Design the plate between a floating robot's nylon body and the soft foam pad under it. It spreads the body's weight and keeps mud out of the body's screws. The origin is the middle of the bolt pattern, x aft, in mm.

- Body's base above: flat, x −114 to 128, 112 wide, squarer at the front than at the tail. The plate should not show beyond it.
- Foam pad below: 96 wide.
- Four M4 bolts come up at (±70, ±40) through 8 mm sleeves that end under the plate. They reach 8.8 above the pad, and need at least 4.5 of thread in the body.
- Screw wells in the base, 8 across, to be covered: (−84, ±40), (53, ±38), (106, ±17).
- Load 20 N down; wet, muddy and sunny.
- Keep it light. Yearly need: 20.

Bolt reach caps the thickness at 4.3 mm. I take 3 mm, which leaves 5.8 mm of thread in the body and is stiff enough to bridge the 8 mm overhang beyond the pad. ASA sheet stands sun and water, and a CNC router cuts the curved outline without a die. It must not go to a laser, which melts the edge and drives hydrogen cyanide out of ASA.

The outline follows the body's base, so no ledge shows.

To save weight the middle is open: one window of 198 x 65 mm, crossed by a wider one of 104 x 92 mm, with 14 mm corners. What remains still covers all six screw wells, by 1.5 mm at the tightest, and surrounds the bolts. About 6,800 mm² still rests on the foam, so 20 N presses it with under 3 kPa.

The bolt holes are 4.5 mm. The sleeves bear directly on the plate round them, so tightening the bolts clamps plastic against plastic and not foam.

CAD program (OpenSCAD, mm):

```openscad
// Seat plate. Spreads the body's weight on the foam, and keeps the mud from the body screws.

$fn = 96;

SIDES = [-1, 1];  // port, starboard
SEAT_T = 3;  // seat plate
SEAT_WINDOWS = [[0, 198, 65], [-8, 104, 92]];  // its windows: x, length, width
SEAT_WINDOW_R = 14;
BOLTS = [140, 80];  // body to float
BOLT_PLACES = [for (a = SIDES, b = SIDES) [a * BOLTS[0] / 2, b * BOLTS[1] / 2]];
BODY_ROW = [-114, 128, 56, 5, 3];  // breast, tail, half width, fullness of the plan in front and behind
M4_CLEAR = 4.5;
ARC_STEPS = 12;  // facets in each arc of the rim
eps = 0.01;

// Points round the foot of the body: a superellipse, fuller at the breast than at the tail.
function plan_points(breast, tail, half, front, rear, count = 40) = [
    for (k = [0 : count - 1])
        let (
            c = cos(360 * k / count),
            s = sin(360 * k / count),
            n = c < 0 ? front : rear,
            r = pow(pow(abs(c), n) + pow(abs(s), n), -1 / n)
        )
        [(breast + tail) / 2 + (tail - breast) / 2 * r * c, half * r * s]
];

// Counterclockwise arc from a through b to c, without its last point.
function arc_points(a, b, c) =
    let (
        u = b - a,
        v = c - a,
        d = 2 * (u[0] * v[1] - u[1] * v[0]),
        to_centre = [v[1] * (u * u) - u[1] * (v * v), u[0] * (v * v) - v[0] * (u * u)] / d,
        centre = a + to_centre,
        r = norm(to_centre),
        start = atan2(a[1] - centre[1], a[0] - centre[0]),
        end = atan2(c[1] - centre[1], c[0] - centre[0]),
        sweep = (end - start + 720) % 360
    )
    [for (i = [0 : ARC_STEPS - 1])
        let (t = start + sweep * i / ARC_STEPS)
        centre + r * [cos(t), sin(t)]];

rim = plan_points(BODY_ROW[0], BODY_ROW[1], BODY_ROW[2], BODY_ROW[3], BODY_ROW[4], count = 72);

module rounded_rectangle(length, width, r) {
    offset(r = r)
        square([length - 2 * r, width - 2 * r], center = true);
}

module plate() {
    difference() {
        linear_extrude(height = SEAT_T)
            polygon([
                for (k = [0 : 2 : len(rim) - 1])
                    each arc_points(rim[k], rim[k + 1], rim[(k + 2) % len(rim)])
            ]);
        translate([0, 0, -eps])
            linear_extrude(height = SEAT_T + 2 * eps) {
                for (w = SEAT_WINDOWS)
                    translate([w[0], 0])
                        rounded_rectangle(w[1], w[2], SEAT_WINDOW_R);
                for (p = BOLT_PLACES)
                    translate(p)
                        circle(d = M4_CLEAR);
            }
    }
}

plate();
```
